Twelve rollers guide the stages and fork carriage of a forklift's mast, and each turns on one of these parts, which makes 480 a year. The roller's hub is 40 mm wide with a blind 60 mm bore, 37 mm deep, for a press fit; its back must stand 7 mm off the supporting web, including shim rings of 60 by 75 mm, nominally 2 mm thick, that set the side play. The web has a 60 mm hole and is 20 mm thick, or 25 mm in four of the places; another roller runs over the far side of the 20 mm webs, so nothing may stand out there, and the worst radial load is about 34 kN at the middle of the hub.

The load acts 27 mm from the web, so the root bends with 34 × 27 = 920 N m. A full 60 mm section brings that to about 43 MPa.

I turn it from S355 bar, which welds well to the web. A 59.6 mm spigot fills the hole over 20 mm, and a 3 mm bevel at its end forms a groove that is welded full and ground flush, so the far side of a 20 mm web stays a smooth track. On the other side a collar, 76 mm across and 5 mm thick, takes a fillet weld and gives the 75 mm shims their seat. Collar and shim make up the 7 mm.

The journal is 60.08 mm for the press fit. It enters the hub by 34 mm and so stops 3 mm short of the bore's end, which leaves room for thinner shims.

The model, in build123d:

```python
"""Roller stub."""

from build123d import *

PRESS = 0.08
ROLLER_W = 40
STUB_D = 60
STUB_COLLAR_D = 76
STUB_COLLAR_T = 5
MAST_SEAT = 60
SEAT_PLAY = 0.4
SHIM_T = 2  # the shims behind each roller are chosen from 0.5 to 4, to suit the weldments
ROLLER_SEAT = STUB_COLLAR_T + SHIM_T
CHANNEL_WALL = 20


def turned(*profile, mode=Mode.ADD):
    """Revolves (diameter, z) points about z."""
    revolve(Face(Wire.make_polygon([(d / 2, 0, z) for d, z in profile])), Axis.Z, mode=mode)


seat = MAST_SEAT
length = CHANNEL_WALL
groove = 3

spigot, end = seat - SEAT_PLAY, ROLLER_SEAT + ROLLER_W - 6
with BuildPart() as stub:
    turned((0, -length), (spigot - 2 * groove, -length), (spigot, groove - length), (spigot, 0), (STUB_COLLAR_D, 0), (STUB_COLLAR_D, STUB_COLLAR_T),
           (STUB_D + PRESS, STUB_COLLAR_T), (STUB_D + PRESS, end - 1), (STUB_D - 2, end), (0, end))

result = stub.part
```
